Four of these hold one body plate of a multirotor above another, at the inner screw of each arm.

Datum: the top of the lower plate.
- The upper plate's underside must sit at 5 mm.
- An M3 screw passes through and clamps the whole stack, so the part must not creep or crush.
- The lower plate is 3 mm thick and has a 4.9 mm hole on the screw's axis, with the arm directly beneath it. The upper plate has a 3.2 mm hole.
- The upper plate is lowered onto all four at once, when fingers can no longer reach them, so they must stay centred by themselves.

Yearly need: 2,000.

The screw's clamping force runs straight through this piece, so it is metal: 6061 aluminium, turned from bar and anodised. A plastic one would creep and let the screw go slack.

To stay centred unaided, it has a pilot 4.8 mm across that drops into the 4.9 mm hole. The pilot is 1.5 mm long, half the plate's thickness, so it can't touch the arm and the shoulder always seats. A plain washer-like ring would slide about while the upper plate comes down.

The body is 8 mm across and 5 mm high, which gives the laminate a broad face to bear on. The 3.2 mm bore leaves a 0.8 mm wall in the pilot, which only locates. Chamfers of 0.3 mm at the pilot's tip and the upper rim ease assembly.

The part in FreeCAD (millimetres):

```python
"""Spacer."""

import FreeCAD as App
import Part
from FreeCAD import Vector

M3_CLEAR = 3.2
EDGE = 0.3  # lead-in chamfer
SPACER_D = 8
SPACER_H = 5
PILOT_D = 4.8
PILOT_H = 1.5

body = Part.makeCylinder(SPACER_D / 2, SPACER_H)
pilot = Part.makeCylinder(PILOT_D / 2, PILOT_H, Vector(0, 0, -PILOT_H))
part = body.fuse(pilot).removeSplitter()

ends = [
    e for e in part.Edges
    if abs(e.CenterOfMass.z + PILOT_H) < 1e-4 or abs(e.CenterOfMass.z - SPACER_H) < 1e-4
]
part = part.makeChamfer(EDGE, ends)

hole = Part.makeCylinder(M3_CLEAR / 2, PILOT_H + SPACER_H + 2, Vector(0, 0, -PILOT_H - 1))
result = part.cut(hole)
Part.show(result)
```
